This part closes a glass laboratory flask and carries the handle that pulls it out. Heights are from the socket's mouth plane, up positive.

- Socket: ground glass, 13.4 mm at 0, 1:10 on diameter, down to −14. The glass rim is 20.5 mm across and ends at +1.
- Handle: HDPE, with a round foot whose top lies at +9. The foot is 19.4 mm across for 1.5 mm down, then a skirt of 18.9 narrowing to 18.5 mm ends at +5.5. The two must become one watertight body.

After a 30 N push it must seal without grease, then free with 5 to 20 N. The handle passes on 100 N down, 60 N up, and 20 N sideways at +24. It meets samples, ethanol and bleach at 5 to 60 °C, and may not be coloured, because a dye could upset an analysis. Laid on a bench, it shouldn't roll. Quantity: 20,000 a year.

A soft wall can follow ground glass, so I choose white HDPE, which also welds to the handle. It is injection moulded, gated in the tip and parted at the collar's top, which keeps seams off the cone.

The cone is a cup with a wall of 1.0 to 1.3 mm, since a solid one would sink by more than the seal can take up. A band 0.5 mm wide, halfway along, stands 0.025 mm proud and is squeezed first. Above it the surface fades out at 1°, so the band still draws. With a friction of 0.2, a 30 N push should need 18 N to free. A 0.7 mm chamfer finds the mouth.

The collar's underside is at +4, 3 mm over the rim, so only the cone stops the travel. Its dish has a 19.1 mm bore, 0.15 mm a side under the foot, for an ultrasonic shear weld. Ten ribs, 0.3 mm proud, hold it at rest on a bench.

The part in FreeCAD (millimetres):

```python
"""Plug."""

import math
import FreeCAD as App
import Part
from FreeCAD import Vector


def tan(degrees):
    return math.tan(math.radians(degrees))


JOINT_D = 13.4
TAPER = 1 / 10
SEAT = 0.5  # travel from first contact until the cone lands, which squeezes its sealing band by 0.05
PLUG_L = 14.6
PLUG_WALL, FLOOR, LEAD_IN, FLOOR_R = 1, 1.5, 0.7, 1
BAND_Z, BAND_W = -8, 0.5  # lower edge and width of the sealing band
COLLAR_D, COLLAR_Z, COLLAR_H, DRAFT = 22, 4, 5, 1
COLLAR_RIBS, COLLAR_RIB_R, COLLAR_RIB_H = 10, 0.5, 0.3
COLLAR_TOP = COLLAR_Z + COLLAR_H
DISH_DEPTH = COLLAR_H - FLOOR
FOOT_D = 19.1
ROOT_R = 0.5  # small corners


def cone_r(z):
    """Radius of the size 13 taper, z above the mouth."""
    return (JOINT_D + z * TAPER) / 2


def section(corners):
    """The face inside corners (r, z, corner radius), in the plane through the axis."""
    points = [Vector(0, r, z) for r, z, _ in corners]
    edges = []
    last = points[-1]  # the last corner is sharp
    for i, point in enumerate(points):
        radius = corners[i][2]
        if radius == 0:
            edges.append(Part.LineSegment(last, point).toShape())
            last = point
            continue
        back = (points[i - 1] - point).normalize()
        ahead = (points[(i + 1) % len(points)] - point).normalize()
        half = back.getAngle(ahead) / 2
        inward = (back + ahead).normalize()
        start = point + back * (radius / math.tan(half))
        middle = point + inward * (radius / math.sin(half) - radius)
        end = point + ahead * (radius / math.tan(half))
        edges.append(Part.LineSegment(last, start).toShape())
        edges.append(Part.Arc(start, middle, end).toShape())
        last = end
    return Part.Face(Part.Wire(edges))


floor, tip, band_top = COLLAR_Z + FLOOR, -PLUG_L, BAND_Z + BAND_W
fade_z = band_top + SEAT * TAPER / (TAPER - 2 * tan(DRAFT))

# Hollow size 13 cone and dished collar
plug = section([
    (0, tip, 0),
    (cone_r(tip) - LEAD_IN, tip, 0),
    (cone_r(tip + LEAD_IN), tip + LEAD_IN, 0),
    (cone_r(BAND_Z - BAND_W), BAND_Z - BAND_W, 0),
    (cone_r(BAND_Z + SEAT), BAND_Z, 0),
    (cone_r(band_top + SEAT), band_top, 0),
    (cone_r(fade_z), fade_z, 0),
    (cone_r(COLLAR_Z), COLLAR_Z, FLOOR_R),
    (COLLAR_D / 2 - COLLAR_H * tan(DRAFT), COLLAR_Z, 0.3),
    (COLLAR_D / 2, COLLAR_TOP, 0),
    (FOOT_D / 2, COLLAR_TOP, 0),
    (FOOT_D / 2 - DISH_DEPTH * tan(DRAFT), floor, ROOT_R),
    (cone_r(fade_z) - PLUG_WALL + (floor - fade_z) * tan(DRAFT), floor, FLOOR_R),
    (cone_r(fade_z) - PLUG_WALL, fade_z, 0),
    (cone_r(tip + PLUG_WALL) - PLUG_WALL, tip + PLUG_WALL, 0.8),
    (0, tip + PLUG_WALL, 0),
]).revolve(Vector(0, 0, 0), Vector(0, 0, 1), 360)

# Ribs that stop it rolling
rib = Part.makeCone(
    COLLAR_RIB_R - COLLAR_H * tan(DRAFT), COLLAR_RIB_R, COLLAR_H,
    Vector(COLLAR_D / 2 + COLLAR_RIB_H - COLLAR_RIB_R, 0, COLLAR_Z),
)
ribs = [
    rib.rotated(Vector(0, 0, 0), Vector(0, 0, 1), 90 + i * 360 / COLLAR_RIBS)
    for i in range(COLLAR_RIBS)
]

result = plug.multiFuse(ribs).removeSplitter()
Part.show(result)
```
